A crane boom made of rectangular tube pivots on a pin that lies below the tube. One of these parts on each side joins the tube to the pivot.

Positions are from the pivot's axis, x out along the boom and z up:
- The tube is 120 wide, 160 high and 5 mm thick, with 10 mm outside corner radii. It starts at x = −80, and its axis is at z = 165.
- A round hub, 70 mm in diameter, sits on the pivot axis and is welded to both parts.
- A boss for a cylinder's anchor pin, 34.6 mm in diameter, passes through at x = −20, z = 159. The pin carries up to 14 kN along the boom, shared by the two sides.
- The column's side plates leave 10.5 mm beside the tube, of which a bush's flange on the hub needs 2 mm.
- Below the pin, 125 mm all round is free.

The lift cylinder can load the pivot with up to 44 kN, shared by the two sides. Yearly need: 120.

Only 8.5 mm are free beside the tube, so the part is a flat plate, 8 mm thick, laser-cut from S355. Each side takes 22 kN from the hub, which is 22,000 / (70 × 8) = 39 MPa on the edge of the hole.

The plate runs 320 mm along the tube, from its end to x = 240, so the weld that carries the pivot load is long. Its top edge stops 10 mm below the tube's top, where the corner radius begins, so the plate lies on flat steel. The weld along this edge runs onto the radius: over a 5 mm leg the tube falls back 10 − √(10² − 5²) = 1.3 mm, which the weld must fill as well.

From there the plate tapers down round the hub and keeps at least 28 mm of steel outside the hole. The two lower corners are rounded to 70 mm, and the lobe stays inside the free space as the boom moves. The hub's hole is 0.4 mm over size, so that the hub slips in for welding. A second hole, 35 mm, takes the anchor boss.

The model, in CadQuery:

```python
"""Boom cheek."""

import cadquery as cq

WELD_GAP = 0.4  # on a diameter, where one piece is welded into another
BOSS_D = 35
BOOM_H, BOOM_WALL = 160, 5  # rectangular hollow section
BOOM_START = -80
BOOM_Z = 165
BOOM_TOP, BOOM_UNDER = BOOM_Z + BOOM_H / 2, BOOM_Z - BOOM_H / 2
CHEEK_T, CHEEK_L, CHEEK_LOBE, HUB_D = 8, 240, -120, 70
REACH_PIN_X, REACH_DROP = -20, 6  # the reach cylinder lies below the axis, to make room for its ports

top = BOOM_TOP - 2 * BOOM_WALL
outline = [(BOOM_START, top), (CHEEK_LOBE, -20), (-20, -90), (CHEEK_L, BOOM_UNDER), (CHEEK_L, top)]

holes = (
    cq.Workplane("XZ")
    .circle((HUB_D + WELD_GAP) / 2)
    .moveTo(REACH_PIN_X, BOOM_Z - REACH_DROP)
    .circle(BOSS_D / 2)
    .extrude(CHEEK_T, both=True)
)

result = (
    cq.Workplane("XZ")
    .polyline(outline)
    .close()
    .extrude(CHEEK_T / 2, both=True)
    .edges("|Y")
    .filter(lambda e: e.Center().z < 0)
    .fillet(70)
    .cut(holes)
)
```
